When a robot joint overruns, this part, fixed to the outer cheek, meets a soft metal buffer in the moving link. Depths are from the cheek's outer seat; radii are from the joint's axis.

- On the seat lies a hub flange, 4 mm thick. Its notch is 23.6 mm wide and open outward from 35.2 mm radius.
- M4 threads in the cheek at 40 mm radius, 30° to each side of the notch, also hold the hub and may be shared.
- The cheek is cast aluminium, 11.5 mm thick; an opening can be cut to suit.
- The link's face is at 13.5 mm. Its arc groove runs at 40 mm mean radius, is 9 mm wide and ends at 25.5 mm.
- The buffers are placed for a stop 18 mm long along the groove, with flat ends.
- Force: 3.2 kN from the drive, 16 kN once in a runaway.
- 2,400 a year, for two joints of each robot.

The 16 kN blow settles the material: 42CrMo4, milled from a sawn block.

The tip is 18 mm along the groove and 7.5 mm across it. Its outer corners lie at √(43.4² + 9²) = 44.3 mm radius, inside the groove's 44.5 mm. It ends 0.5 mm above the floor. The force acts about 6.75 mm below the shank, so bending is 16,000 × 6.75 / (7.5 × 18² / 6) = 267 MPa, which this steel stands.

Cast aluminium is far softer, so the shank that bears on the cheek is larger: 23 x 9.5 mm, with rounded corners that a cutter can match in the opening. The blow therefore goes into the cheek and not into the screws' shanks.

It also tries to tip the part. A curved foot, 10 mm thick, lies on the hub flange and reaches both threads, 40 mm apart, to resist that. The screw heads are sunk 4 mm into it.

CAD program (CadQuery, mm):

```python
"""Stop dog."""

import math
import cadquery as cq

AXIS = (0, 0)


def polar(at, radius, angle):
    return (at[0] + radius * math.cos(math.radians(angle)), at[1] + radius * math.sin(math.radians(angle)))


CLEAR = {3: 3.4, 4: 4.5, 5: 5.5, 6: 6.6, 8: 9}
SUPPORT_REACH = 13.5
SUPPORT_SCREWS = (80, 6, 4)
J2_STOP_DOG, J2_STOP_DEPTH = 18, 12      # the dog's length along the groove; groove
DOG_TIP, DOG_SHANK = (35.9, 43.4, -J2_STOP_DOG / 2, J2_STOP_DOG / 2), (35.5, 45, -11.5, 11.5)
DOG_TIP_CORNER = 1
DOG_CORNER = 3.2
DOG_FOOT_WIDE = 13
DOG_FOOT = 10
DOG_HEAD = 6


def prism(bounds, low, high, radius):
    x0, x1, y0, y1 = bounds
    return (
        cq.Workplane("XY", origin=((x0 + x1) / 2, (y0 + y1) / 2, low))
        .rect(x1 - x0, y1 - y0)
        .extrude(high - low)
        .edges("|Z")
        .fillet(radius)
    )


SUPPORT_THICK = 4


def arc_slot(plane, r, half, width):
    """An arc-shaped slot with round ends, from -half to half degrees."""
    inner, outer = r - width / 2, r + width / 2
    return (
        plane.moveTo(*polar(AXIS, outer, -half))
        .threePointArc(polar(AXIS, outer, 0), polar(AXIS, outer, half))
        .threePointArc(polar(polar(AXIS, r, half), width / 2, half + 90), polar(AXIS, inner, half))
        .threePointArc(polar(AXIS, inner, 0), polar(AXIS, inner, -half))
        .threePointArc(polar(polar(AXIS, r, -half), width / 2, -half - 90), polar(AXIS, outer, -half))
        .close()
    )


DOG_SHOULDER, DOG_END, DOG_TOP = 1 - SUPPORT_REACH, 0.5 - SUPPORT_REACH - J2_STOP_DEPTH, SUPPORT_THICK + DOG_FOOT
DOG_SPAN = 360 / SUPPORT_SCREWS[1]
DOG_SCREWS = [polar(AXIS, SUPPORT_SCREWS[0] / 2, way * DOG_SPAN / 2) for way in (-1, 1)]

foot = arc_slot(
    cq.Workplane("XY", origin=(0, 0, SUPPORT_THICK)), SUPPORT_SCREWS[0] / 2, DOG_SPAN / 2, DOG_FOOT_WIDE
).extrude(DOG_FOOT)

dog = (
    foot.union(prism(DOG_SHANK, DOG_SHOULDER, SUPPORT_THICK, DOG_CORNER))
    .union(prism(DOG_TIP, DOG_END, DOG_SHOULDER, DOG_TIP_CORNER))
    .faces(">Z")
    .workplane(origin=(0, 0, DOG_TOP))
    .pushPoints(DOG_SCREWS)
    .cboreHole(CLEAR[4], 7.5, DOG_FOOT - DOG_HEAD)
)

result = dog
```
